A small motor sits in a tubular plastic case that may lie under 1 m of water, and this part closes the case's open end and lets the motor's lead out. Distances are from the mouth, inward. A lead-in narrows from 33.4 to 32.4 mm diameter over the first 1.6 mm; the seat for an O-ring of 30 × 1.5 mm follows, 32.4 mm across and 2.3 mm long; beyond it the bore is 30.1 mm. The case's rim is 36.5 mm across.

Two lugs, 21 mm either side of the axis, are cored for 2.9 mm screws. The lead passes a rubber seal made for a 7.6 mm hole. The motor's terminals end 7 mm inside the mouth. The hull around it holds chlorinated water. Make 20,000 a year.

Leakage is the whole concern, so I seal on a diameter, where the squeeze doesn't depend on screw tension. At 1 m depth the water pushes with only about 8 N, and it presses the cap onto the case's rim, so two screws are enough to keep the cap in place.

The cap is an ASA moulding: a 2.5 mm flange with two ears, and a hollow spigot. Where the O-ring sits the spigot is 30 mm across, so the ring is squeezed into 1.2 mm, about a fifth. A collar of 32 mm diameter behind it pushes the greased ring past the case's lead-in and holds it in its seat. Without the collar the ring could stay caught in the lead-in.

Past the ring the spigot narrows to 28.8 mm and runs clear, so it can't bind in the bore. It ends at 6.6 mm and is hollow, which leaves room for the terminals and the lead. A 7.6 mm hole in the centre takes the wire seal.

The part in build123d (millimetres):

```python
"""Motor cap."""

from build123d import *

CASE_LUG_R = 21
CAP_T = 2.5
GLAND_D = 32.4
GLAND_W = 2.3
LEAD_IN = 1.6
GROMMET_D = 7.6
UP = (Align.CENTER, Align.CENTER, Align.MIN)
SIDES = (1, -1)


def post(x, y, z, d, draft=0.0):
    """An upright round post, d across at z[0], that spreads by draft on the way to z[1]."""
    far, high = d / 2 + draft * abs(z[1] - z[0]), abs(z[1] - z[0])
    with BuildPart() as part, Locations((x, y, min(z))):
        if draft:
            Cone(*((d / 2, far) if z[1] > z[0] else (far, d / 2)), high, align=UP)
        else:
            Cylinder(d / 2, high, align=UP)
    return part.part


def turned(*points):
    """A solid of revolution about z through (radius, z) points."""
    with BuildPart() as part:
        with BuildSketch(Plane.XZ):
            Polygon(*points, align=None)
        revolve(axis=Axis.Z)
    return part.part


with BuildPart() as cap:
    with BuildSketch():
        Circle(18.25)
        SlotCenterToCenter(2 * CASE_LUG_R, 7, rotation=90)
    extrude(amount=-CAP_T)
    collar, floor, tip = GLAND_D / 2 - 0.2, LEAD_IN + GLAND_W, LEAD_IN + 5  # the collar pushes the greased O-ring past the case's lead-in; beyond the ring the spigot runs clear
    add(turned((13.2, 0), (collar + 0.1, 0), (collar, LEAD_IN), (15.02, LEAD_IN), (15, floor - 0.4), (14.75, floor), (14.4, tip), (13.3, tip)))
    add([post(0, 0, (-CAP_T, 0), GROMMET_D), *(post(0, s * CASE_LUG_R, (-CAP_T, 0), 3.1) for s in SIDES)], mode=Mode.SUBTRACT)

result = cap.part
```
